In each leg of a field carrier the wheel drive slides up and down inside a column. This part joins the drive to the slide.

Datum: axle centre, on the wheel-side face.

- Wheel drive: 150 mm pilot, eight M12 on a 204 mm circle. Its 128 mm brake passes through, ends 52 mm behind datum and gets a cover on the far side, with M5 screws at x ±60, 126 mm below and 152 mm above.
- Four roller carriages on the far side, x ±160, at heights 168 and 350 mm: 60 mm wide, M8 on 40 × 40 mm. Their mounting faces lie 23.5 mm from datum.
- Lift nut block, wheel side: M12 at x 98 and 178, heights 287 and 311 mm.
- Clip for the drive's cable, wheel side: M5 at x −104, height 195 mm.
- A fixed motor, 138 mm across, hangs at x 0 down to 280 mm when the part is fully raised.
- End stop pads at x ±102 meet it at 410 mm.
- The column is 404 mm wide inside.
- Wheel load 23.2 kN, 199 mm from datum.
- 400 a year.

Everything here bolts to one of two parallel faces, so a flat plate is the natural form. I mill it from 25 mm ground 7075-T6 plate.

Bending sets the thickness. The load acts 211 mm from mid-plate: 23.2 kN × 0.211 m = 4.9 kN·m. Just above the wheel drive the plate is some 350 mm wide, which gives about 135 MPa, comfortable for 7075. Steel would also do, but this plate weighs about 9 kg and a steel one 25.

The carriages sit in grooves 60.1 mm wide and 1.5 mm deep. Their flanks take the wheel's pull, so the M8 screws need not hold it by friction alone.

A slot 148 mm wide, open at the top, lets the plate rise past the hanging motor with 5 mm a side and 80 mm below it. Its two arms end at 410 mm, under the stop pads. Screw heads for drive and carriages are sunk into the plate.

The model, in build123d:

```python
"""Carrier. The plate that slides in the column and carries the wheel drive.

The brief's datum lies at (0, 179, 330) here; z points up and y away from the wheel.
"""

import math
from collections import namedtuple
from build123d import *

LIFT = 150  # up and down
AXLE_Z = 330
GROOVED = 0.05
PITCH = {3: 0.5, 4: 0.7, 5: 0.8, 6: 1, 8: 1.25, 10: 1.5, 12: 1.75, 16: 2, 18: 1.5, 25: 1.5}  # of each thread, by its diameter
CLEAR = {3: 3.4, 4: 4.5, 5: 5.5, 6: 6.6, 8: 9, 10: 11, 12: 13.5, 16: 17.5, 18: 19}
REAMING = 0.3  # what a reamer takes off the diameter
OUT = (0, 1, 0)
IN = (0, -1, 0)
Holes = namedtuple("Holes", "at way d depth kind", defaults=["drill"])


def sin(angle):
    return math.sin(math.radians(angle))


def cos(angle):
    return math.cos(math.radians(angle))


def tan(angle):
    return math.tan(math.radians(angle))


def circle_of(diameter, count, z, start=0, centre=(0, 0)):
    """Points evenly spaced on a bolt circle."""
    return [(centre[0] + diameter / 2 * cos(start + 360 * k / count), centre[1] + diameter / 2 * sin(start + 360 * k / count), z) for k in range(count)]


def shifted(points, way, by):
    return [tuple(p + w * by for p, w in zip(point, way)) for point in points]


def mirrored(half):
    """A whole outline from its half at +x."""
    return [*half, *[(-x, *rest) for x, *rest in reversed(half)]]


def outline(corners):
    """A face through corners (x, y) or (x, y, radius)."""
    face = Face(Wire.make_polygon([c[:2] for c in corners]))
    for x, y, radius in (c for c in corners if len(c) > 2 and c[2]):
        face = face.fillet_2d(radius, [face.vertices().sort_by_distance((x, y, 0))[0]])
    return face if face.normal_at().Z > 0 else -face


def chamfered(profile):
    """A profile's points, with each corner (r, z, size) broken by that size."""
    points = []
    for k, (r, z, *size) in enumerate(profile):
        for r1, z1, *_ in (profile[k - 1], profile[(k + 1) % len(profile)]) if size else ():
            share = size[0] / math.hypot(r1 - r, z1 - z)
            points.append((r + (r1 - r) * share, z + (z1 - z) * share))
        if not size:
            points.append((r, z))
    return points


def turned(profile):
    """A solid of revolution about z."""
    with BuildPart() as body:
        with BuildSketch(Plane.XZ):
            add(outline(chamfered(profile)))
        revolve(axis=Axis.Z)
    return body.part


def core_hole(holes):
    """Diameter and full depth of the drill under a tap."""
    return round(holes.d - PITCH[holes.d] + 0.001, 1), holes.depth + 2 * PITCH[holes.d] * (holes.kind == "blind")


def drilled(*groups):
    """The room that groups of holes take."""
    rooms = []
    for holes in groups:
        profile = [(0, 0), (holes.d / 2, 0), (holes.d / 2, holes.depth), (0, holes.depth)]
        if holes.kind == "blind":
            d, depth = core_hole(holes)
            profile[3:] = [(d / 2, holes.depth), (d / 2, depth), (0, depth + d / 2 / tan(70))]
        if holes.kind == "pin":
            r, depth = (holes.d - REAMING) / 2, holes.depth + 0.5
            profile[3:] = [(r, holes.depth), (r, depth), (0, depth + r / tan(59))]
        if holes.kind == "point":
            profile[3] = (0, holes.depth + holes.d / 2 / tan(59))
        room = turned(profile)
        rooms += [Plane(point, z_dir=holes.way).location * room for point in holes.at]
    return rooms


HEAD_Z = 892
COLUMN_OUT = 256
COLUMN_WALL = 10
RAIL_X = 160
RAIL_LONG = 600
RAIL_SEAT = 1.5
CARRIAGE_W = 60
CARRIAGE_H = 45
CARRIAGE_SCREWS = 40
CARRIAGE_Z = (498, 680)
RAIL_Y = COLUMN_OUT - COLUMN_WALL + RAIL_SEAT
CARRIER_OUT, CARRIER_T = RAIL_Y - CARRIAGE_H + RAIL_SEAT, 25  # rails and carriages lie in grooves, whose flanks take the wheel's pull
CARRIER_IN = CARRIER_OUT - CARRIER_T
SCREW_AT = (138, 141)
BLOCK_LOW = 605
BLOCK_HIGH = 653
PAD_PROUD = 2
CARRIER_CLIP = (-104, CARRIER_IN, 525)
CARRIAGE_SEAT_W = CARRIAGE_W + 2 * GROOVED
CARRIAGE_TAPS = Holes([(x * CARRIAGE_SCREWS / 2, -CARRIAGE_H, z * CARRIAGE_SCREWS / 2) for x in (-1, 1) for z in (-1, 1)], OUT, 8, 12, "blind")
BOX_HALF = 120
BOX_LOW = 212
BOX_HIGH = 474
SHIELD_PILOT, SPINDLE_CIRCLE, SPINDLE_SINK, CARRIAGE_SINK = 150, 204, 13, 9
CARRIER_TOP = HEAD_Z - PAD_PROUD - LIFT
CARRIER_OUTLINE = mirrored([(92, BOX_LOW - 18, 10), (BOX_HALF + 2, BOX_LOW + 22, 10), (BOX_HALF + 2, 385, 20), (198, 460, 20), (198, CARRIER_TOP, 6), (74, CARRIER_TOP, 10), (74, 530, 40)])
BOX_SCREWS = [(x, y, 0) for x in (-60, 60) for y in (BOX_LOW - AXLE_Z - 8, BOX_HIGH - AXLE_Z + 8)]
SPINDLE_SCREWS = [(x, CARRIER_OUT, AXLE_Z + z) for x, z, _ in circle_of(SPINDLE_CIRCLE, 8, 0, 22.5)]
CARRIAGE_BOLTS = [(rail + x, CARRIER_IN, level + z) for rail in (-RAIL_X, RAIL_X) for level in CARRIAGE_Z for x, _, z in CARRIAGE_TAPS.at]
BLOCK_BOLTS = [(SCREW_AT[0] + x, CARRIER_IN, z) for x in (-40, 40) for z in (BLOCK_LOW + 12, BLOCK_HIGH - 12)]
CARRIER_BORE = Holes([(0, CARRIER_IN, AXLE_Z)], OUT, SHIELD_PILOT, CARRIER_T, "flat")
CARRIER_HOLES = dict(carriages=Holes(CARRIAGE_BOLTS, OUT, CLEAR[8], CARRIER_T), carriage_sinks=Holes(CARRIAGE_BOLTS, OUT, 14, CARRIAGE_SINK, "flat"), block=Holes(BLOCK_BOLTS, OUT, 12, CARRIER_T, "tap"),
                     spindle=Holes(shifted(SPINDLE_SCREWS, IN, CARRIER_T), OUT, CLEAR[12], CARRIER_T), clip=Holes([CARRIER_CLIP], OUT, 5, CARRIER_T, "tap"),
                     cover=Holes([(x, CARRIER_IN, AXLE_Z + y) for x, y, _ in BOX_SCREWS], OUT, 5, CARRIER_T, "tap"), spindle_sinks=Holes(SPINDLE_SCREWS, IN, 20, SPINDLE_SINK, "flat"))

with BuildPart() as carrier:
    extrude(Plane.XZ.offset(-CARRIER_OUT) * outline(CARRIER_OUTLINE), CARRIER_T)
    with Locations((-RAIL_X, CARRIER_OUT, BLOCK_LOW), (RAIL_X, CARRIER_OUT, BLOCK_LOW)):
        Box(CARRIAGE_SEAT_W, 2 * RAIL_SEAT, RAIL_LONG, mode=Mode.SUBTRACT)
    for holes in (CARRIER_BORE, *CARRIER_HOLES.values()):
        add(drilled(holes), mode=Mode.SUBTRACT)

result = carrier.part
```
